The rear housing of a drone camera tilts in a yoke and must cool the camera's electronics. Origin: where the tilt axis (x) crosses the roll axis (y, aft); z up; mm.

- Yoke faces at x ±23.5; its back passes 32 behind the tilt axis.
- At −x: a tilt motor 22 across, reaching in to x −10.6. Its ears, 36 by 7.6, lie at x −21.6 with 2.2 mm screws at y ±15.5.
- At +x: a bearing 7 across and 3 wide, from x 19.9.
- A front cover, 46 wide and 58 high, meets it at y −21. Its 9.5 long screws come from behind at (−12.5, −21) and (12.5, 21) in x, z.
- A board at y 17 is screwed at (−12.5, −13) and (12.5, 13).
- The processor gives off 3 W. Its side, at x 17.5, carries two soft pads 2 thick, 20 long in y and 9 high, centred at y −1.75, z ±7.5.
- Card slot 12.4 by 2 at +x, y −4, z −15.5, closed by a rubber plug.
- Rain, air to 45 °C; 3,000 a year.

The closed housing has to pass 3 W to the air, so it is its own heat sink. I die-cast it in A380 with walls of 1.5 mm, 1.3 mm at the front edge, 1 degree of draft inside, and a slide for each side. Paint protects it.

Both side walls are thickened into cheeks. The one at −x has a round opening for the tilt motor, and a rib that takes its screws. The one at +x holds the bearing and stands 1.3 to 1.7 mm from the processor. The 2 mm pads are squeezed there by 16 to 34%, so heat flows straight into the casting.

Casting isn't exact enough for the bearing, so its seat is milled to 6.99 mm. The screw pilots are drilled 1.9 mm.

The cover's screws lie in two deep wells that narrow from 6.2 mm to about 4.6. They let a driver in from behind without opening the camera's interior. Ribs tie the wells to the corners, which also helps the metal fill them. The slide at +x forms the card slot too.

Bare metal alone wouldn't keep rain out of the housing: a gap of 0.2 to 0.3 mm runs round the motor, the holes for the motor's screws run right through their rib, the hole behind the bearing opens to the inside, and the cover meets a plain rim, where water in the wells could also creep past the screws and in. So I seal these places at assembly with neutral-cure silicone, which gives off no acid to corrode the electronics. One bead goes round the motor's opening before the motor is set in, and the motor's two screws are driven in wet with silicone. Another bead runs along the cover's rim and round each screw hole. The bearing is a 683-2RS, whose rubber seals close the hole behind it. To open the camera, the joint's bead has to be cut, and laid anew afterwards.

The part in build123d (millimetres):

```python
"""Camera housing. Also the camera's heat sink."""

import math
from functools import cache
from build123d import *

WALL, DRAFT = 1.5, 1.0
CLEAR = 2.5
BOSS_D = 4.6
TILT_MOTOR_D = 22
TILT_EARS = [(0, -15.5), (0, 15.5)]
CAMERA_SCREWS, GIMBAL_SCREWS, GIMBAL_BOARD_Y = [(-12.5, -21), (12.5, 21)], [(-12.5, -13), (12.5, 13)], 17
CARD_SLOT, CARD_Y, CARD_Z = (12.4, 2), -4, -15.5  # for a microSD card
CAMERA_HALF = 23
CAMERA_HEIGHT = 58
CAMERA_BACK = 27
CAMERA_SEAM = -21
WELL_D, WELL_BOSS_D, WELL_RIB, WELL_RIB_ANGLE, CAST_PILOT, CAST_PILOT_DEPTH = 6.2, 8.7, 7.6, 60, 1.9, 6.2  # in the camera housing
TILT_SEAT_D, TILT_SEAT_X, TILT_SEAT_CORE = 6.99, CAMERA_HALF - 3.1, 6
CAMERA_CHEEK = 18.5


def tan(degrees):
    return math.tan(math.radians(degrees))


def both_sides(half):
    """A counter-clockwise outline from its +x half."""
    return [*half, *((-x, *rest) for x, *rest in reversed(half))]


def outline(corners, plane=Plane.XY, inset=0, radius=0):
    """A face from counter-clockwise corners (x, y) or (x, y, radius), moved inward by inset."""
    flat = [Vector(c[0], c[1]) for c in corners]
    moved = []
    for a, b, c in zip(flat[-1:] + flat, flat, flat[1:] + flat[:1]):
        m, n = (Vector(0, 0, 1).cross(side).normalized() for side in (b - a, c - b))
        moved.append(b + (m + n) * (inset / (1 + m.dot(n))))
    with BuildSketch() as sketch:
        Polygon(*moved, align=None)
        for corner, point in zip(corners, moved):
            if r := corner[2] if len(corner) > 2 else radius:
                fillet(sketch.vertices().sort_by_distance(point)[0], r)
    return plane * sketch.face()


def oblong(x0, x1, y0, y1):
    return [(x0, y0), (x1, y0), (x1, y1), (x0, y1)]


def centred(width, height, x=0, y=0):
    return oblong(x - width / 2, x + width / 2, y - height / 2, y + height / 2)


def across_y(y):
    """The plane at y, with x and z as its axes."""
    return Plane.XZ.offset(-y)


def blend(*faces):
    return Solid.make_loft([face.outer_wire() for face in faces], ruled=True)


def drafted(corners, z0, z1, radius=0, draft=DRAFT, plane=Plane.XY):
    """A prism that narrows from z0 to z1."""
    return blend(outline(corners, plane.offset(z0), 0, radius), outline(corners, plane.offset(z1), abs(z1 - z0) * tan(draft), radius))


def peg(d, at, way, length, draft=0):
    """A round pin or hole of diameter d at its start, which narrows along its way."""
    plane = Plane(at, z_dir=way)
    return Solid.make_cone(d / 2, d / 2 - length * tan(draft), length, plane) if draft else Solid.make_cylinder(d / 2, length, plane)


def slab(corners, plane, start, end, radius=0):
    return Solid.extrude(outline(corners, plane.offset(start), 0, radius), plane.z_dir * (end - start))


X = Vector(1, 0, 0)
Y = Vector(0, 1, 0)
CUT = Mode.SUBTRACT


def camera_section(y, inset=0, tuck=0):
    w, h = CAMERA_HALF - 0.3 * tuck, CAMERA_HEIGHT / 2 - tuck
    return outline(both_sides([(w - 8, -h), (w, 10.5 - h), (w, h - 10.5), (w - 8, h)]), across_y(y), inset, 4)


def camera_back(wall=0):
    return blend(camera_section(CAMERA_SEAM, 0.85 * wall), camera_section(13 - 0.4 * wall, wall + 0.35), camera_section(CAMERA_BACK - wall, 0.6 * wall + 0.35, 12.4))


def card_slot():
    return slab(centred(*CARD_SLOT, CARD_Y, CARD_Z), Plane.YZ, CAMERA_HALF - 2.5, CAMERA_HALF + 1, 0.6)


def tilt_motor_core():
    return peg(TILT_MOTOR_D + 0.8, -25 * X, X, 9.5, 2 * DRAFT)


def tilt_seat_core():
    return peg(TILT_SEAT_CORE, 25 * X, -X, 8, 3 * DRAFT)


@cache
def camera_housing_casting():
    with BuildPart() as housing:
        add(camera_back())
        with BuildPart(mode=CUT):
            add(camera_back(WALL))
            for side in (-1, 1):  # thick side walls for the tilt motor, and for its bearing and the thermal pads
                add(drafted(centred(10, 26, side * (CAMERA_CHEEK + 5)), -CAMERA_BACK, -CAMERA_SEAM, plane=Plane.XZ), mode=CUT)
            add(drafted(centred(10, 6.2, 1.6 - CAMERA_HALF), -CAMERA_BACK, -CAMERA_SEAM, plane=Plane.XZ), mode=CUT)  # rib for the motor's screws
            for side, (x, z) in zip((-1, 1), CAMERA_SCREWS):  # the screws' wells, each tied to its corner
                add(peg(WELL_BOSS_D, (x, CAMERA_BACK, z), -Y, CAMERA_BACK - CAMERA_SEAM, DRAFT), mode=CUT)
                add(Pos(x, 0, z) * Rot(0, -WELL_RIB_ANGLE, 0) * drafted(centred(12, WELL_RIB, side * 5), -CAMERA_BACK, -CAMERA_SEAM, plane=Plane.XZ), mode=CUT)
            for x, z in GIMBAL_SCREWS:
                add(peg(BOSS_D + 0.2, (x, CAMERA_BACK, z), -Y, CAMERA_BACK - GIMBAL_BOARD_Y, DRAFT), mode=CUT)
        for x, z in CAMERA_SCREWS:
            add([peg(WELL_D, (x, CAMERA_BACK, z), -Y, CAMERA_BACK - CAMERA_SEAM - 2, DRAFT), peg(CLEAR + 0.2, (x, CAMERA_SEAM + 2, z), -Y, 2, 3 * DRAFT)], mode=CUT)
        add([tilt_motor_core(), slab(centred(36.4, 8), Plane.YZ, -25, -CAMERA_HALF + 1.4, 3.9)], mode=CUT)
        add([card_slot(), tilt_seat_core()], mode=CUT)
    return housing.part


with BuildPart() as housing:
    add(camera_housing_casting())
    add([peg(CAST_PILOT, (x, GIMBAL_BOARD_Y, z), Y, CAST_PILOT_DEPTH) for x, z in GIMBAL_SCREWS], mode=CUT)
    add([peg(CAST_PILOT, (-25, y, z), X, 9.5) for z, y in TILT_EARS], mode=CUT)
    add(peg(TILT_SEAT_D, TILT_SEAT_X * X, X, 5), mode=CUT)  # for a 683-2RS bearing, whose seals keep rain out of the hole behind it

result = housing.part
```
